This part is the top of a carrying stand. A 10 L glass vessel hangs in it by its flange. Datum: the vessel's axis, x to the rear.

- The vessel slides in from the front. Its neck wears a soft sleeve, 205.4 mm outside; its flange rests on a soft pad, 230 mm outside.
- Two side uprights end under the part, outer faces at y = ±133, from x = −72 to 71. A rear upright, 90 mm wide, has its outer face at x = 144. All are 3 mm stainless sheet.
- Five M6 lid screws engage on a 126 mm radius at 0°, ±60° and ±120° from the rear. Each pulls up with 800 N, and the pad pushes back at about 109 mm radius.
- A front closing piece is held from below by M5 screws at x = −85, y = ±111. It carries the pad across the front and takes the sixth lid screw.
- Vessel, lid, culture and jacket water weigh 325 N.
- Steam at 121 °C, water, ethanol.
- 300 a year.

The vessel must enter sideways and then be carried almost all round, so the part is a flat U. It is laser-cut from 4.76 mm 304 sheet, which welds to the stainless uprights and bears steam.

The slot is 206 mm wide with a round end on the vessel's axis. That leaves 0.3 mm a side round the sleeve and a 12 mm wide ledge under the pad behind the axis. Along the slot's straight sides the ledge narrows to nothing at x = −51; from x = −74 forward the closing piece carries the pad, and the glass flange bridges the gap between. The outside has flats at y = ±133 and x = 144, flush with the uprights, so the weld runs along a straight edge.

Screw pull sets the thickness. 800 N acting 17 mm outside the pad's reaction gives 13.6 N m; spread over some 60 mm of plate that is 13 600 / 227 = 60 MPa. The screws at ±120° have no ledge beside them. There the upright's weld holds the plate down, 22.4 mm outside the screw, but the 3 mm upright is too thin to clamp it. So the 17.9 N m twists the plate's 30 mm wide arm, back to where the pad pushes on the ledge: 17 900 / 207 = 86 MPa in shear. 304 yields at about 205 MPa in tension and 118 MPa in shear, so the thickness still serves. The sheet also gives an M6 thread nearly five turns.

The holes at ±120° leave 3.1 mm to the slot. All holes are drilled and tapped after welding, because the open tips move with the heat. The tips are rounded to 5 mm.

The part in build123d (millimetres):

```python
"""Fork."""

from math import cos, radians, sin
from build123d import *

STAND_R, STAND_Y, STAND_X = 151, 133, 144  # outline, with flats for the uprights
FORK_T = 4.76
FORK_SLOT = 206
YOKE_BACK = -74
YOKE_SCREWS = [(-85, -111), (-85, 111)]
SCREW_R = 126
SCREW_ANGLES = range(0, 360, 60)
SCREW_D = 6


def polar(r, angle):
    return r * cos(radians(angle)), r * sin(radians(angle))


LID_SCREWS = [polar(SCREW_R, a) for a in SCREW_ANGLES]
FORK_TAPS = [p for p in LID_SCREWS if p[0] > YOKE_BACK]


def stand_outline():
    with BuildSketch() as outline:
        Circle(STAND_R)
        with Locations((STAND_X, 0)):
            Rectangle(2 * STAND_R, 2 * STAND_Y, align=(Align.MAX, Align.CENTER), mode=Mode.INTERSECT)
    return outline.sketch


def fork_outline():
    with BuildSketch() as outline:
        add(stand_outline())
        with Locations((-STAND_R / 2, 0)):
            SlotCenterToCenter(STAND_R, FORK_SLOT, mode=Mode.SUBTRACT)
        fillet(outline.vertices().group_by(Axis.X)[0], 5)
    return outline.sketch


with BuildPart() as fork:
    extrude(fork_outline(), FORK_T)
    with Locations(*FORK_TAPS):
        Hole(SCREW_D / 2)
    with Locations(*YOKE_SCREWS):
        Hole(5 / 2)

result = fork.part
```
